- Carries a line-sensor board under a driverless vehicle and shades its eight infrared pairs from daylight and from each other.
- Datum: centre of the sensor's opening in the floor plate, level with the plate's underside, 25 mm above the floor. Stay at least 12 mm off the floor.
- Board: 116 x 34 x 1.6 mm, its underside 3 mm below the datum. Pairs look down along the centre line at 12 mm pitch. Two M3 holes at ±53 mm.
- Solder pins of a plug stick out below the board, around x = 34, y = 12 mm, over 20 x 6 mm.
- The plate has a 118 x 36 mm opening above the board, and 5.5 mm holes at ±67 mm for M4 screws from above.
- The screws must stay tight over years of vibration and be removable.
- It may brush against litter on the floor. 80 a year.

Partitions, pockets and a recess in one small piece, 80 times a year, suit filament printing. Black PETG keeps stray light out. All pockets open upward, so the hood prints on its flat underside without supports.

It is 148 x 42 x 10 mm, which leaves 15 mm to the floor; the lower edge has a 2 mm chamfer so that litter slides under. The board lies in a 3 mm recess. Below it each pair looks through its own 10 x 12 mm cell, 7 mm deep, with 2 mm walls between cells. A 4 mm deep pocket clears the plug's pins.

Plastic creeps under a clamped screw. The M4 holes therefore take headed brass inserts in a counterbore 8.5 mm wide and 1 mm deep. The 8 mm heads lie flush and bear on the plate round its 5.5 mm holes, so the screw clamps metal only and cannot pull the insert out. Plain M3 inserts hold the board.

The model, in CadQuery:

```python
"""Sensor hood. Its underside is z = 0, 10 mm below the datum."""

import cadquery as cq

CHANNELS = 8
CHANNEL_PITCH = 12
LINE_L, LINE_W, LINE_HOLE_X, LINE_PLUG = 116, 34, 53, (34, 12)
HOOD_L, HOOD_W, HOOD_H, HOOD_R, HOOD_RECESS, HOOD_SCREW_X = 148, 42, 10, 6, 3, 67
INSERT_HOLE = {3: 4, 4: 5}
INSERT_HEAD_T = 1
INSERT_HEAD_ROOM = 8.5
CELL_W, CELL_L, LEAD_ROOM = 10, 12, (20, 6, 4)

seat = HOOD_H - HOOD_RECESS
hood = (
    cq.Workplane("XY")
    .box(HOOD_L, HOOD_W, HOOD_H, centered=(True, True, False))
    .edges("|Z")
    .fillet(HOOD_R)
    .faces("<Z")
    .edges()
    .chamfer(2)
)
recess = (
    cq.Workplane("XY", origin=(0, 0, seat))
    .box(LINE_L + 1, LINE_W + 1, HOOD_RECESS, centered=(True, True, False))
    .edges("|Z")
    .fillet(2)
)
# One cell for each channel, and room for the plug's leads
cells = (
    cq.Workplane("XY")
    .rarray(CHANNEL_PITCH, 1, CHANNELS, 1)
    .rect(CELL_W, CELL_L)
    .extrude(seat)
    .edges("|Z")
    .fillet(1)
)
leads = cq.Workplane("XY", origin=(*LINE_PLUG, seat - LEAD_ROOM[2])).box(
    *LEAD_ROOM, centered=(True, True, False)
)
hood = hood.cut(recess).cut(cells).cut(leads)

hood = (
    hood.faces(">Z")
    .workplane(origin=(0, 0, HOOD_H))
    .rarray(2 * LINE_HOLE_X, 1, 2, 1)
    .hole(INSERT_HOLE[3])
    .faces(">Z")
    .workplane(origin=(0, 0, HOOD_H))
    .rarray(2 * HOOD_SCREW_X, 1, 2, 1)
    .cboreHole(INSERT_HOLE[4], INSERT_HEAD_ROOM, INSERT_HEAD_T)
)

result = hood
```
